This plate ties together the tops of a drawing robot's three pen legs and carries its motor upright in the centre. Measured from the motor's axis, the legs end in 6.0 mm round knobs at 20 mm radius, 120 degrees apart and leaning inwards by 5.4 degrees, while the motor can is 20.4 mm round and 15.4 mm across two flats, one of which faces a knob; a child pushes the knobs in by hand, the workshop fits the motor and may glue it from below, and the joint sees 30 N from a hand on top and 3 N of shaking at 9,700 rpm. We need 30,000 a year, taken from the waste inside a ring whose own holes start 28.5 mm from the centre on the same three radii, and which needs its material in to about 20 mm radius between them.

Laser-cut 2 mm plywood suits a flat plate that must hold by push fits: small nodes left on the cut edge crush and take up the scatter.

The outline follows from the sheet. A disc of 18 mm radius surrounds the motor, and three 60-degree lobes run out to 26 mm, just far enough to leave 2.9 mm of wood outside each knob. Between the lobes the ring keeps its teeth.

The motor's opening is 0.08 mm smaller than the can across, with four nodes, 0.15 mm high, on each round side. The flats stop the can from turning.

Each knob hole is 6 mm wide with six nodes reaching in to 5.75 mm. It is 0.22 mm longer along the radius, because a knob leaning 5.4 degrees moves 0.19 mm sideways through the plate.

CAD program (CadQuery, mm):

```python
"""Top plate."""

from math import atan, cos, degrees, radians, sin, sqrt, tan
import cadquery as cq

PLY = 2
RING_Z = 26
PLATE_Z = 163
LOBE_R, DISC_R, LOBE_SPAN = 26, 18, 60
RING_PEN_R, PLATE_PEN_R = 33, 20
LEG_ANGLES = (210, 90, 330)     # yellow, red, blue
SPLAY = degrees(atan((RING_PEN_R - PLATE_PEN_R) / (PLATE_Z - RING_Z)))
SPLAY_ROOM = PLY * tan(radians(SPLAY)) + 0.03   # the plate's knob holes are this much longer radially
MOTOR_GRIP = 0.08               # across the can, half of it on each side
CAN_NODE_R, CAN_NODE_H, CAN_NODE_ANGLES = 1.5, 0.15, (-38, -18, 18, 38)     # eight nodes in the motor's opening crush to the can
NODE_R, NODE_GRIP, NODES = 0.6, 0.25, 6         # nodes in the plate's holes crush to the knobs
KNOB_D = 6
MOTOR_D = 20.4
MOTOR_AF = 15.4
MOTOR_CORNER = 1.5


def polar(radius, angle):
    return radius * cos(radians(angle)), radius * sin(radians(angle))


def lobed_outline():
    """The top plate's outline; the ring's opening has it too."""
    half, pitch = LOBE_SPAN / 2, 360 / len(LEG_ANGLES)
    angles = sorted(LEG_ANGLES)
    outline = cq.Workplane("XY").moveTo(*polar(DISC_R, angles[0] - half))
    for a in angles:
        outline = (
            outline
            .lineTo(*polar(LOBE_R, a - half))
            .threePointArc(polar(LOBE_R, a), polar(LOBE_R, a + half))
            .lineTo(*polar(DISC_R, a + half))
            .threePointArc(polar(DISC_R, a + pitch / 2), polar(DISC_R, a + pitch - half))
        )
    return outline.close()


def motor_section(less=0.0, corner=MOTOR_CORNER):
    r, y = MOTOR_D / 2 - less, MOTOR_AF / 2 - less
    x = sqrt(r**2 - y**2)
    return (
        cq.Workplane("XY")
        .moveTo(x, -y)
        .threePointArc((r, 0), (x, y))
        .lineTo(-x, y)
        .threePointArc((-r, 0), (-x, -y))
        .close()
        .extrude(PLY)
        .edges("|Z")
        .fillet(corner - less)
    )


def knob_hole():
    nodes = (
        cq.Workplane("XY")
        .polarArray((KNOB_D - NODE_GRIP) / 2 + NODE_R, 180 / NODES, 360, NODES)
        .circle(NODE_R)
        .extrude(PLY)
    )
    return cq.Workplane("XY").slot2D(SPLAY_ROOM + KNOB_D, KNOB_D).extrude(PLY).cut(nodes)


def motor_opening():
    """The can's section, with four nodes on each round side."""
    stand = CAN_NODE_R - CAN_NODE_H - MOTOR_GRIP / 2
    nodes = (
        cq.Workplane("XY")
        .pushPoints([polar(MOTOR_D / 2 + stand, angle + side) for angle in CAN_NODE_ANGLES for side in (0, 180)])
        .circle(CAN_NODE_R)
        .extrude(PLY)
    )
    return motor_section(MOTOR_GRIP / 2).cut(nodes)


hole, opening = knob_hole(), motor_opening()
plate = lobed_outline().extrude(PLY).cut(opening)
for angle in LEG_ANGLES:
    plate = plate.cut(hole.translate((PLATE_PEN_R, 0, 0)).rotate((0, 0, 0), (0, 0, 1), angle))

result = plate
```
